- Hides three screws in the end cap of a robot joint and keeps dirt out of their wells.
- The cap is white ABS. Its end has a shallow dish with a flat floor: a 94 mm square with corners of 35.7 mm radius, centred on the joint's axis.
- The dish is 4.5 mm deep, and its sides slope outward from the floor.
- The wells open in that floor on a 60 mm circle, 120° apart, each about 7 mm across.
- 1,000 are needed a year.
- People wipe the cap with a damp cloth and may press on it with a finger.
- Service staff must be able to lift the part off to reach the screws. A new one may then be fitted.

Nothing here carries load, so a thin self-adhesive film does the job without clips or screws of its own. I choose white polycarbonate. It is tough enough to be peeled off, and at 0.5 mm stiff enough to span a 7 mm well under a fingertip.

The outline follows the dish's floor at 93 mm across, with corners of 35.3 mm radius. That leaves 0.5 mm all round for placing it by hand, and the edge doesn't climb the sloping side. At 0.5 mm thick it lies deep inside the 4.5 mm dish, where a passing sleeve doesn't catch its edge.

The wells lie well inside the outline, so adhesive surrounds each one. The shape has no holes, and a simple steel-rule die cuts it from sheet.

The part in build123d (millimetres):

```python
"""Large inlay. Hides the screws in a cap's dish."""

from build123d import *

class Sizes:
    """A named set of sizes."""

    def __init__(self, **sizes):
        self.__dict__.update(sizes)


BOARD_T = 1.6
SEAM_LIP = 1.5
SEAM_GAP = 0.5
RING_SEAT = 1
SEAM_SHOULDER = 3


def seam_sizes(**sizes):
    s = Sizes(**sizes)
    s.end = s.ring / 2 + SEAM_LIP  # the mouth's end face, from the screw circle
    s.seat = s.d / 2 - RING_SEAT - 0.5 - s.screw  # the flats under the heads
    s.throat = s.spigot / 2 - SEAM_SHOULDER
    s.sunk = s.screw_l - 1.5  # depth of the holes in a spigot
    return s


LARGE_SEAM = seam_sizes(name="Large", d=151, ring=11, spigot=132, depth=8, slot=9, screw=5, screw_l=12, dowel=6, dowel_l=16)
ARM_LINE = Sizes(
    name="Arm", nose=35, cam=38, journal=40, rotor=50, tail=38, bore=30, key=3, key_l=10, key_depth=1.8,
    bearing=52, bearing_no=6808, nose_seal=42, seal=47, clip_groove=33, clip_t=1.5, journal_groove=38.5, snap_w=2.3,
    tube=28, tube_bore=21, tube_end=25, tube_bearing=32, tube_bearing_no=6705, tube_groove=33.7,
    brake=78, brake_pcd=70, code_ring=52, stud_r=43, board_r=47, board_bore=24, board_flat=40, bus_flat=40,
    deck=93, deck_bore=79.5, bush=20, leg=22, bundle=6.2, bridges=((17, 17, 0), (34, 0, -90), (17, -18, 180)), gap_pad=(26, 9),
    ports={"J1": (24, 330), "J2": (32, 90), "J3": (30, 210), "J4": (43, 170), "J5": (44, 295), "J6": (44, 250)})
WRIST_LINE = Sizes(
    name="Wrist", nose=22, cam=23, journal=25, rotor=30, tail=24, bore=18, key=2, key_l=6, key_depth=1.2,
    bearing=37, bearing_no=6805, nose_seal=28, seal=32, clip_groove=21, clip_t=1.2, journal_groove=24, snap_w=1.75,
    tube=16, tube_bore=12, tube_end=15, tube_bearing=21, tube_bearing_no=6702, tube_groove=22,
    brake=51, brake_pcd=45, code_ring=36, stud_r=30, board_r=35, board_bore=18, board_flat=33, bus_flat=28.5,
    deck=67, deck_bore=53, bush=12, leg=16, bundle=4.7, bridges=((20, 15, 180), (14, 0, -90), (20, -17, 180)), gap_pad=(16, 6),
    ports={"J1": (19.5, 330), "J2": (22, 90), "J3": (23, 210), "J4": (31, 129), "J5": (32, 292), "J6": (32.5, 188), "J7": (30, 10)})
BEARING_W = 7
TUBE_BEARING_W = 4
SEAL_W = 4
END_FLOAT = 0.4  # the front bearing alone places the rotor and takes the cam's thrust; tube bearing and brake disc have this room along the shaft
CODE_HUB_L = 5.8
CODE_SHIM = 0.3
CARRIER_FLOOR = 4
SEAT_PILOT = 3
SEAT_RIM = 6.5
SEAT_STEP = 1
FLANGE_HUB = 3
DECK_T = 3.5
DECK_GAP = 4.5
SPACING_STUD = 8


def joint_sizes(**sizes):
    """Adds the levels of the stack inside a joint, from its output end."""
    s = Sizes(**sizes)
    s.ratio = s.reduction + 1  # the flexspline is held and the circular spline driven
    s.bottom = s.seam.end + SEAM_GAP
    s.spline_top = s.spline_z + s.spline_w
    s.carrier_z = s.spline_top + s.race_w + s.brim
    s.brim_bore = s.spline + 4
    s.seat_z = s.carrier_z + s.carrier_t
    s.seat_top = s.seat_z + 2 * s.seam.screw + 2
    s.relief_z = s.spline_z - SEAL_W - 0.5
    s.cam_z = s.spline_z + 3
    s.cam_top = s.cam_z + s.line.key_l + 3
    s.floor_z = s.carrier_z + CARRIER_FLOOR
    s.front_z = s.floor_z - BEARING_W
    s.snap_z = s.front_z - s.line.clip_t - 0.1
    s.stack_z = s.floor_z + 1 + s.winding
    s.stack_top = s.stack_z + s.stack
    s.rear_z = s.stack_top + s.winding + 1
    s.carrier_top = s.rear_z + SEAT_PILOT
    s.brake_z = s.carrier_top + SEAT_RIM
    s.rim_z = s.brake_z - SEAT_STEP
    s.brake_top = s.brake_z + s.brake_h
    s.key_z = ((s.cam_z + s.cam_top) / 2, s.brake_top - s.line.key_l / 2 - 4)
    s.tail_z, s.shaft_top = s.brake_z + 1 - END_FLOAT, s.brake_top + 4
    s.tube_z, s.tube_top = -s.seam.depth - FLANGE_HUB, s.brake_top + 7.5
    s.shim_z = s.tube_top - CODE_HUB_L - CODE_SHIM
    s.steady_z = s.shim_z - TUBE_BEARING_W
    s.pocket_z, s.clip_z = s.steady_z - END_FLOAT, s.shim_z + END_FLOAT
    s.reader_z = s.tube_top + 1
    s.deck_z = s.reader_z + BOARD_T
    s.deck_top = s.deck_z + DECK_T
    s.drive_z = s.deck_top + DECK_GAP
    s.logic_z = s.drive_z + BOARD_T + s.top_stud
    s.plate_z = s.logic_z + (BOARD_T + SPACING_STUD if s.line is WRIST_LINE else 0)
    s.seat_screw_r = (s.stator + s.carrier) / 4
    return s


LARGE = joint_sizes(
    name="Large", seam=LARGE_SEAM, line=ARM_LINE, belly=77.7, belly_z=65, crown=70, height=193.5, rise=90, reach=103,
    blend=(19, 5), cut_z=150, slant=27.5, wall=5, dish=94,
    gear=142, gear_no=32, gear_pcd=132, spline=110, spline_pcd=100, teeth_d=82, spline_z=4, spline_w=17, race_w=24, brim=3,
    carrier=114, carrier_t=6, stator=100, air_gap=70, stack=25, winding=6, brake_h=18.5, top_stud=40,
    reduction=120, motor_nm=3.6, motor_amps=15, motor_awg=16, motor_leads=(28, 56, 60), rpm=2450, brake_nm=4.5, rated=281, peak=459, speed=120)
INLAY_T = 0.5


def rounded_square(width, z):
    with BuildSketch(Plane.XY.offset(z)) as sketch:
        RectangleRounded(width, width, 0.38 * width)
    return sketch.sketch


s = LARGE

with BuildPart() as inlay:
    extrude(rounded_square(s.dish - 1, 0), INLAY_T)

result = inlay.part
```
